This panel covers the underside of a drone's left wing from a seam to the tip, and must leave the aileron and its servo free.

- Length 1,210 mm; chord 552 mm at the seam, 435 mm at the tip; straight taper, curved aerofoil section.
- Spars and ribs carry the wing's loads. The panel takes air pressure, about 460 Pa in level flight, and must look smooth then. Lengthwise stiffeners support it from inside.
- Aileron: 900 mm long, centred 715 mm from the seam. Its hinge line is 100 mm ahead of the trailing edge, and its end ribs' outer faces are 912 mm apart.
- Servo arm: 4 mm thick, 42 mm long, pivoted 115 mm ahead of the hinge line, swinging 20° each way below the skin. Its middle plane is 14 mm outboard of the aileron's centre.
- The servo, 78 x 26 x 52 mm over its flange, comes out sideways past the arm, then down.
- The panel is laid on from the seam and bonded at 60 °C, so that it is taut at any temperature below. It has then outgrown the spars by 0.27 %, and its free end is sanded back to length.
- Frost to 60 °C; lowest possible mass. 40 a year.

The panel only has to hold its shape against a few hundred pascals, so mass decides: 0.5 mm ASA, vacuum-formed in one piece over a tool with the wing's section, then painted. ASA stands sunlight, and forming tools are affordable at 40 a year.

The openings are routed after forming, which keeps the tool plain. The aileron bay is 906 mm long, to the end ribs' inner faces, and starts 5 mm ahead of the hinge line, so the skin shrouds the aileron's round nose. A slot of 52 x 8 mm lets the arm swing with 2 mm on each side. The servo hatch is 86 x 70 mm: the 78 mm flange passes its length, and the 52 mm body its width. It lies outboard of the arm, where the servo comes out. The bay's and slot's corners have 3.2 mm radii and the hatch's 6 mm, which a small cutter can follow and which spare the thin sheet sharp notches.

The bay stops at the ribs' inner faces because one of 912 mm, out to their outer faces, would bare the whole 3 mm edge of both, and beside the aileron the skin would have nothing to be bonded to. At 906 mm the aileron still has 3 mm at each end.

These are the openings' sizes once the panel is bonded on. Cut to them cold, the slot, 723 mm from the seam, would move 723 x 0.0027 = 2 mm outboard at 60 °C and be bonded there, with its inboard edge rubbing on the arm. So the router sets out every edge of the openings at 0.9973 of its distance from the seam, and the model below shows them so; the bay, cut cold, is 906 x 0.9973 = 903.6 mm long.

The part in build123d (millimetres):

```python
"""Left outer lower skin. x points forward from the leading edge at the wing's middle, y outboard from the aircraft's middle, z up from the chord plane; the seam is at y = 1620. The flap is the aileron."""

import math
from bisect import bisect
from collections import namedtuple
from functools import cache
from build123d import *

BOND, TRIM = 0.15, 0.09  # glue line; what is sanded off each butting edge of a skin
SKIRT, OVERRUN = 14, 12  # the room inside a formed shell runs on past its rim and its open ends
SIDES = (1, -1)  # left and right, or upper and lower
ROOT_CHORD = 600
ROOT_DEPTH = 84
CENTRE_Y = 1130
SEAM_Y = 1620
TIP_Y = 2830
TIP_NOSE, TIP_CHORD, TIP_DEPTH = -70, 435, 62
CAMBER, EDGE_R, SKIN = 0.36, 2, 0.5  # share of the half depth that the mean line rises; trailing edge radius; wall
SKIN_GROWTH = 0.0027  # by which the skin has outgrown the spars when it is bonded on, at 60 C
COLD = 1 - SKIN_GROWTH  # the router cuts a cold skin
HINGE_RIB = 3
FLAP_CHORD = 100
FLAP_SPAN = 900
FLAP_DEPTH = 28
FLAP_GAP = 3
SHROUD = 5
AILERON_Y = 2335
END_RIB_Y = FLAP_SPAN / 2 + FLAP_GAP + HINGE_RIB / 2
Servo = namedtuple("Servo", "width length depth back link arm")  # case, its reach behind the output, length of the link and of the arm
FLAP_SERVO = Servo(26, 60, 52, 15, 115, 42)
ARM_Y = 12
ARM_T = 4
SERVO_HATCH = (86, 70)
SERVO_HATCH_AT = (130, 66)


def sin(a):
    return math.sin(math.radians(a))


def cos(a):
    return math.cos(math.radians(a))


def faired(rows, x):
    """The row at x, on curves that pass through the given rows and never overshoot them."""
    k = min(max(bisect([r[0] for r in rows], x) - 1, 0), len(rows) - 2)
    h = rows[k + 1][0] - rows[k][0]
    t, out = (x - rows[k][0]) / h, []
    for i in range(1, len(rows[0])):
        p, q, r = ((rows[j + 1][i] - rows[j][i]) / (rows[j + 1][0] - rows[j][0]) for j in (max(k - 1, 0), k, min(k + 1, len(rows) - 2)))
        m, n = (2 * a * b / (a + b) if a * b > 0 else 0 for a, b in ((p, q), (q, r)))
        a, b = rows[k][i], rows[k + 1][i]
        out.append(a + q * t * h if not 0 <= t <= 1 else (1 + 2 * t) * (1 - t) ** 2 * a + t * (1 - t) ** 2 * h * m + t * t * (3 - 2 * t) * b + t * t * (t - 1) * h * n)
    return out


def spline(points):
    return Edge.make_spline([Vector(p) for p in points], parameters=list(range(len(points))))


def closed(*runs):
    """A closed wire: the edges, and straight lines through the points between them."""
    ends = [(r.position_at(0), r.position_at(1)) if isinstance(r, Edge) else (Vector(r), Vector(r)) for r in runs]
    gaps = [(a[1], b[0]) for a, b in zip(ends, ends[1:] + ends[:1])]
    return Wire([e for r, (a, b) in zip(runs, gaps) for e in ([r] if isinstance(r, Edge) else []) + ([Edge.make_line(a, b)] if (a - b).length > 1e-6 else [])])


def slab(x0, x1, y0=-4000, y1=4000, z0=-2000, z1=2000):
    return Solid.make_box(abs(x1 - x0), abs(y1 - y0), abs(z1 - z0), Plane((min(x0, x1), min(y0, y1), min(z0, z1))))


def naca(s):
    """Share of the greatest thickness at s of the chord."""
    return 10 * (0.2969 * math.sqrt(s) - 0.126 * s - 0.3516 * s ** 2 + 0.2843 * s ** 3 - 0.1015 * s ** 4)


def aerofoil(chord, depth, camber, way, inset=0):
    """One side of a section, as (x, z) from its nose at the origin back to the round trailing edge; it ends in the flap's straight wedge."""
    crest, hinge, end = 0.3 * chord, chord - FLAP_CHORD, chord - EDGE_R
    wedge = (FLAP_DEPTH / 2 - EDGE_R) / (end - hinge)

    def height(d):
        t = (d - crest) / (hinge - crest)
        half = (depth / 2 * naca(d / chord) / naca(0.3) if d <= crest else EDGE_R + wedge * (end - d) if d >= hinge else
                depth / 2 + (FLAP_DEPTH - depth) / 2 * t * t * (3 - 2 * t) - wedge * (hinge - crest) * t * t * (t - 1))
        return half + way * camber * (half - EDGE_R * d / end)

    points = [(-inset, 0)]
    for d in [crest * (k / 14) ** 2 for k in range(1, 15)] + [crest + (hinge - crest) * k / 8 for k in range(1, 9)] + [hinge + (end - hinge) * k / 3 for k in (1, 2, 3)]:
        slope = math.atan((height(d + 0.001) - height(d - 0.001)) / 0.002)
        points.append((-d - inset * math.sin(slope), way * (height(d) - inset * math.cos(slope))))
    return points


class Foil:
    """A wing, ruled between two sections: y, nose, chord, depth."""

    def __init__(self, root, tip, camber):
        self.root, self.tip, self.camber = root, tip, camber

    @cache
    def ruling(self, way, inset):
        ends = []
        for y, nose, chord, depth in (self.root, self.tip):
            r, centre = EDGE_R - inset, nose - chord + EDGE_R
            ends.append([Vector(nose + x, y, z) for x, z in aerofoil(chord, depth, self.camber, way, inset)] + [Vector(centre - r * cos(45), y, way * r * sin(45)), Vector(centre - r, y, 0)])
        return list(zip(*ends))

    def side(self, y, way, inset, frame=Location()):
        """One side where the plane y of the frame cuts it, in that frame; the last two points run round the trailing edge."""
        back = frame.inverse()
        pairs = [[(back * Pos(p)).position for p in pair] for pair in self.ruling(way, inset)]
        return [a + (b - a) * ((y - a.Y) / (b.Y - a.Y)) for a, b in pairs]

    def under(self, way, back, y, frame=Location()):
        """Where that plane cuts the straight line under the skin which starts so far behind the root's nose."""
        k = faired([(-a.X, k) for k, (a, _) in enumerate(self.ruling(way, SKIN + BOND)[:-2])], back)[0]
        return Vector(*faired([(k, *p) for k, p in enumerate(self.side(y, way, SKIN + BOND, frame)[:-2])], k))

    def half(self, y0, y1, way, inset=0, skirt=0):
        """The upper or lower half between two stations; skirt runs it on past the chord plane."""
        wires = []
        for y in (y0, y1):
            points = self.side(y, way, inset)
            hem = [points[-1] + Vector(-0.1, 0, -way) * skirt, points[0] + Vector(0.1, 0, -way) * skirt] if skirt else []
            wires.append(closed(spline(points[:-2]), Edge.make_three_point_arc(*points[-3:]), *hem))
        return self.between(wires, y1 - y0)

    def between(self, wires, length):
        return Solid.extrude(Face(wires[0]), (0, length, 0)) if self.root[1:] == self.tip[1:] else Solid.make_loft(wires, ruled=True)

    def wire(self, y, inset=0, blunt=False, frame=Location(), move=lambda p: p):
        """The whole section; blunt ends it short of the trailing edge."""
        upper, lower = ([move(p) for p in self.side(y, way, inset, frame)] for way in SIDES)
        if blunt:
            return closed(spline(upper[:-3]), spline(lower[:-3][::-1]))
        return closed(spline(upper[:-2]), Edge.make_three_point_arc(upper[-3], upper[-1], lower[-3]), spline(lower[:-2][::-1]))

    def body(self, y0, y1, inset=0, blunt=False):
        return self.between([self.wire(y, inset, blunt) for y in (y0, y1)], y1 - y0)


WING_ROOT = (0, ROOT_CHORD, ROOT_DEPTH)
OUTER = {s: Foil((s * CENTRE_Y, *WING_ROOT), (s * TIP_Y, TIP_NOSE, TIP_CHORD, TIP_DEPTH), CAMBER) for s in SIDES}
EDGE_SWEEP = (TIP_NOSE - TIP_CHORD + ROOT_CHORD) / (TIP_Y - CENTRE_Y)
HINGE_RISE = CAMBER * (FLAP_DEPTH / 2 - 0.8 * EDGE_R)
HINGES = {s: Pos(FLAP_CHORD - ROOT_CHORD + EDGE_SWEEP * (AILERON_Y - CENTRE_Y), s * AILERON_Y, HINGE_RISE) * Rot(0, 0, -s * math.degrees(math.atan(EDGE_SWEEP))) for s in SIDES}


def skin_room(foil, y0, y1, way):
    past = math.copysign(OVERRUN, y1 - y0)
    return foil.half(y0 - past, y1 + past, way, SKIN, SKIRT)


def wing_skin(foil, y0, y1, way):
    edge = math.copysign(TRIM, y1 - y0)
    return (foil.half(y0 + edge, y1 - edge, way) & slab(-2000, 2000, z0=way * TRIM, z1=way * 2000)).cut(skin_room(foil, y0, y1, way))


def flap_cuts(way):
    """What the router takes from a cold skin, as seen from above in the flap's frame: the flap's bay between its end ribs, and underneath a slot for the servo's arm and a hatch for the servo."""
    with BuildSketch() as cuts:
        with Locations((SHROUD - FLAP_CHORD * 0.6, 0)):
            RectangleRounded(FLAP_CHORD * 1.2, COLD * (2 * END_RIB_Y - HINGE_RIB), 3.2)
        if way < 0:
            with Locations((FLAP_SERVO.link, COLD * (ARM_Y + ARM_T / 2))):
                RectangleRounded(52, COLD * (ARM_T + 4), 3.2)
            with Locations((SERVO_HATCH_AT[0], COLD * SERVO_HATCH_AT[1])):
                RectangleRounded(SERVO_HATCH[0], COLD * SERVO_HATCH[1], 6)
    return cuts.sketch


AILERON_PANEL = (SEAM_Y, TIP_Y)
panel = AILERON_PANEL
side = 1
way = -1

with BuildPart() as part:
    add(wing_skin(OUTER[side], side * panel[0], side * panel[1], way))
    if panel == AILERON_PANEL:
        back = Pos(0, -side * SKIN_GROWTH * (AILERON_Y - SEAM_Y), 0)  # toward the seam, from which the skin grows
        extrude(back * HINGES[side] * flap_cuts(way), amount=60, both=True, mode=Mode.SUBTRACT)

result = part.part
```
